- Sits between the two ball bearings of a drone motor and carries the clamp from one inner ring to the other.
- The shaft is stainless steel, 10 mm across.
- Bearings are 6900: 10 by 22 by 6 mm, inner ring 13.8 mm across. Their facing sides are 14 mm apart. The upper one's outer ring floats on a wave washer with an 18 mm bore.
- The housing's bore between them is 19.5 mm.
- An M4 screw in the shaft's end clamps the stack with about 2 kN.
- Turns with the shaft, up to 4,400 rpm, in damp air.
- 18,000 a year.

Only the ends really matter. The wave washer takes up a few hundredths of a millimetre in length, but if the ends aren't square, the inner rings are clamped askew and the bearings run rough. So the spacer is drilled and parted from stainless bar and then faced to 14 mm on the lathe, where end and axis come true together.

It is 13 mm across, just under the inner ring's 13.8 mm. It bears on most of the ring's face but can't touch the outer ring, and it clears the housing by more than 3 mm all round. The bore of 10.2 mm slips over the shaft without locating on it.

That leaves a 1.4 mm wall and 51 mm² of section, so 2 kN presses it with about 39 MPa. Type 303 machines easily, resists the damp, and expands with the stainless shaft, so the clamp stays even as the motor warms.

The part in FreeCAD (millimetres):

```python
"""Bearing spacer."""

import FreeCAD as App
import Part
from FreeCAD import Vector

POD_TOP = 7
BEARING_W = 6
BASE_TOP = 33


def tube(d, wall, z0, z1):
    outer = Part.makeCylinder(d / 2, z1 - z0, Vector(0, 0, z0))
    inner = Part.makeCylinder(d / 2 - wall, z1 - z0, Vector(0, 0, z0))
    return outer.cut(inner)


SPACER_D, SPACER_WALL, SPACER_L = 13, 1.4, BASE_TOP - POD_TOP - 2 * BEARING_W

result = tube(SPACER_D, SPACER_WALL, 0, SPACER_L)
Part.show(result)
```
